An encoder's hub is fixed to a servo motor's shaft, and its body has small bearings of its own. Something must tie the body to the motor's rear shield.
- Shield: three bosses 7 mm across and 4.5 mm high with M3 threads, on a 52 mm circle at 60°, 180° and 300°, all in one plane.
- Encoder body: 44 mm across, about 50 g, three M3 threads on a 32 mm circle at 0°, 120° and 240°. Its flat base, 40 mm across, faces the bosses; the rim outside it is set back 1 mm.
- The hub, 14 mm across, passes through the middle.
- The body must not turn: its ringing has to stay well above the drive's 550 Hz speed loop.
- It must give along and across the shaft, to spare the encoder's bearings when the shaft runs out or grows with heat.
- The cover leaves a space 60 mm across.
- Oily workshop air; 20,000 a year.

Stiff one way and soft the other points to thin flat arms: hard to stretch in their own plane, easy to bend out of it. The mount is punched from hard 301 stainless strip 0.4 mm thick, which needs no plating and no forming.

A plate 39 mm across takes the encoder's screws, with a 20 mm hole round the hub. Three arms 2.5 mm wide run along a 45 mm circle. Each covers 60°, from its root beside an encoder screw to an eye on the next boss. The eyes match the 7 mm bosses and end 59 mm across, inside the cover.

I estimate 2700 Nm/rad, which puts the body's ringing near 2100 Hz, about four times the speed loop. That has to be tested. Across the shaft the mount falls short: it stays stiff, at about 2700/(2 x 0.0225²) = 2.7 million N/m, or 27 N for 0.01 mm of runout. Softer arms would lower the ringing too, so the shaft has to make up for it. I'm asking the motor's designer to hold the encoder's seat to 0.01 mm of runout, measured on each motor as the shaft turns in its bearings, since their runout adds to the shaft's own. The inner ring of a normal bearing with a 20 or 30 mm bore, as this motor has, may run out by 0.013 mm alone, so I'm asking for bearings of class P5 too, which keep to 0.004 mm. The mount still puts 27 N on the encoder's bearings at that limit, and the encoder's maker must agree to it before the mount is made. Inner corners have a 0.6 mm radius to ease the stress where the arms flex.

CAD program (CadQuery, mm):

```python
"""Spring mount."""

from math import asin, cos, degrees, hypot, radians, sin
import cadquery as cq

CLEARANCE = {3: 3.4, 4: 4.5}
MOUNT_T = 0.4
MOUNT_OD = 39
MOUNT_ID = 20
MOUNT_CIRCLE, MOUNT_BOSS_D, MOUNT_FIRST = 52, 7, 60
ARM_CIRCLE, ARM_W, ARM_ARC, ARM_ROOT_R = 45, 2.5, 60, 0.6  # 2700 Nm/rad: the encoder's body rings at 2100 Hz
ENCODER_CIRCLE = 32


def polar(radius, angle):
    return radius * cos(radians(angle)), radius * sin(radians(angle))


def beside(radius, offset, angle):
    """The point on a circle that lies offset to the left of the ray at angle."""
    return polar(radius, angle + degrees(asin(offset / radius)))


MOUNT_SPOTS = [polar(MOUNT_CIRCLE / 2, MOUNT_FIRST + 120 * k) for k in range(3)]
ENCODER_SPOTS = [polar(ENCODER_CIRCLE / 2, 120 * k) for k in range(3)]


def make_spring_mount():
    # three short arms are stiff against the encoder's turning, and give along the shaft
    middle = ARM_CIRCLE / 2
    inner, outer = middle - ARM_W / 2, middle + ARM_W / 2
    half_w, boss_r = ARM_W / 2, MOUNT_BOSS_D / 2
    boss_end = hypot(MOUNT_CIRCLE / 2, boss_r)
    root = MOUNT_FIRST - ARM_ARC
    root_end = hypot(middle, half_w)
    root_start = hypot(middle - 2 * ARM_W, half_w)

    # its eye on the shield's boss and its root on the plate
    arm = (
        cq.Workplane("XY")
        .moveTo(*beside(root_start, -half_w, root))
        .lineTo(*beside(root_end, -half_w, root))
        .threePointArc(
            beside(hypot(middle + half_w * cos(radians(45)), half_w * sin(radians(45))),
                   -half_w * sin(radians(45)), root),
            polar(outer, root),
        )
        .threePointArc(polar(outer, root + ARM_ARC / 2), beside(outer, -boss_r, MOUNT_FIRST))
        .lineTo(*beside(boss_end, -boss_r, MOUNT_FIRST))
        .threePointArc(
            polar(MOUNT_CIRCLE / 2 + boss_r, MOUNT_FIRST),
            beside(boss_end, boss_r, MOUNT_FIRST),
        )
        .lineTo(*beside(inner, boss_r, MOUNT_FIRST))
        .threePointArc(polar(inner, root + ARM_ARC / 2), beside(inner, half_w, root))
        .lineTo(*beside(root_start, half_w, root))
        .close()
        .extrude(MOUNT_T)
    )
    mount = cq.Workplane("XY").circle(MOUNT_OD / 2).extrude(MOUNT_T)
    for k in range(3):
        mount = mount.union(arm.rotate((0, 0, 0), (0, 0, 1), 120 * k))

    corners = []
    for k in range(3):
        turn = 120 * k
        corners += [
            beside(MOUNT_OD / 2, -half_w, root + turn),
            beside(MOUNT_OD / 2, half_w, root + turn),
            beside(inner, half_w, root + turn),
            beside(inner, boss_r, MOUNT_FIRST + turn),
            beside(outer, -boss_r, MOUNT_FIRST + turn),
        ]

    def at_corner(edge):
        center = edge.Center()
        return any(hypot(center.x - x, center.y - y) < 0.01 for x, y in corners)

    return (
        mount.edges("|Z")
        .filter(at_corner)
        .fillet(ARM_ROOT_R)
        .faces(">Z")
        .workplane(origin=(0, 0, 0))
        .circle(MOUNT_ID / 2)
        .pushPoints(MOUNT_SPOTS + ENCODER_SPOTS)
        .circle(CLEARANCE[3] / 2)
        .cutThruAll()
    )


result = make_spring_mount()
```
